- Frame round the open front of a welded switchgear cabinet; the lid seals against it.
- Datum: middle of the cabinet.
- Cabinet edge, to be welded to: 380 wide × 335 high outside, walls 4 mm. It stands on its lower side, so nothing may project below.
- Gear that must go straight in or out reaches 173 to the right, 168 to the left, 135 up and 133 down.
- Seal: a foam strip 10 mm wide, glued on round the opening.
- Lid screws: four blocks 16 mm square, welded on at 194 mm either side, 95 down and 130 up. They must lie outside the seal.
- Dust, spray water, vibration.
- 150 a year.

The opening comes first: 348 × 303 mm, which lets the outermost item through with 1 mm to spare. Each side then needs 10 mm for the foam, 2 mm of gap and 16 mm for a screw block. That makes 28 mm, and an outside width of 404. The blocks so stand outside the seal, and no screw hole leads into the dry side.

Above and below there are no blocks, so 16 mm is enough and the frame ends level with the cabinet at 335 mm.

I cut it in one piece from 4 mm S355, the same as the walls it is welded to. A ring without joints gives the foam an unbroken flat face, which four strips welded at the corners would not. The opening's corners have 6 mm radius so the foam can follow them.

The part in build123d (millimetres):

```python
"""Cabinet rim."""

import math
from build123d import *

CUT = Mode.SUBTRACT


def both(size):
    return -size, size


CABINET = (380, 335, 120)
CABINET_T = 4
CABINET_MOUTH = (348, 303, 6)
LID_W = 404


def outline(nodes, plane=Plane.XZ):
    """A face through corners and round eyes, with straight tangents between them."""
    discs = [(Vector(n[0]), n[1]) if isinstance(n[0], tuple) else (Vector(n[:2]), 0) for n in nodes]
    runs = []
    for (a, ra), (b, rb) in zip(discs, discs[1:] + discs[:1]):
        out = (b - a).normalized().rotate(Axis.Z, -math.degrees(math.acos((ra - rb) / (b - a).length)))
        runs.append([a + out * ra, b + out * rb])
    ways, arcs = [(b - a).normalized() for a, b in runs], []
    for k, (node, (centre, eye)) in enumerate(zip(nodes, discs)):
        turn = math.atan2(ways[k - 1].cross(ways[k]).Z, ways[k - 1].dot(ways[k]))
        if eye:
            middle = centre + (runs[k - 1][1] - centre).rotate(Axis.Z, math.degrees(turn % math.tau) / 2)
            arcs.append(Edge.make_three_point_arc(runs[k - 1][1], middle, runs[k][0]))
        elif len(node) == 3:
            back = node[2] * math.tan(abs(turn) / 2)
            runs[k - 1][1], runs[k][0] = centre - ways[k - 1] * back, centre + ways[k] * back
            arcs.append(Edge.make_tangent_arc(runs[k - 1][1], ways[k - 1], runs[k][0]))
    face = Face(Wire.combine([Edge.make_line(a, b) for a, b in runs] + arcs, 1e-5)[0])
    return plane * (face if face.normal_at().Z > 0 else -face)


def rect(a0, a1, b0, b1, r=0, plane=Plane.XZ):
    return outline([(*corner, r) if r else corner for corner in ((a0, b0), (a1, b0), (a1, b1), (a0, b1))], plane)


def level(z):
    return Plane.XY.offset(z)


def cabinet_mouth(wider=0):
    wide, high, corner = CABINET_MOUTH
    return rect(*both(wide / 2 + wider), *both(high / 2 + wider), corner + wider, level(0))


with BuildPart() as rim:
    extrude(rect(*both(LID_W / 2), *both(CABINET[1] / 2), 6, level(0)), CABINET_T)
    extrude(cabinet_mouth(), CABINET_T, mode=CUT)

result = rim.part
```
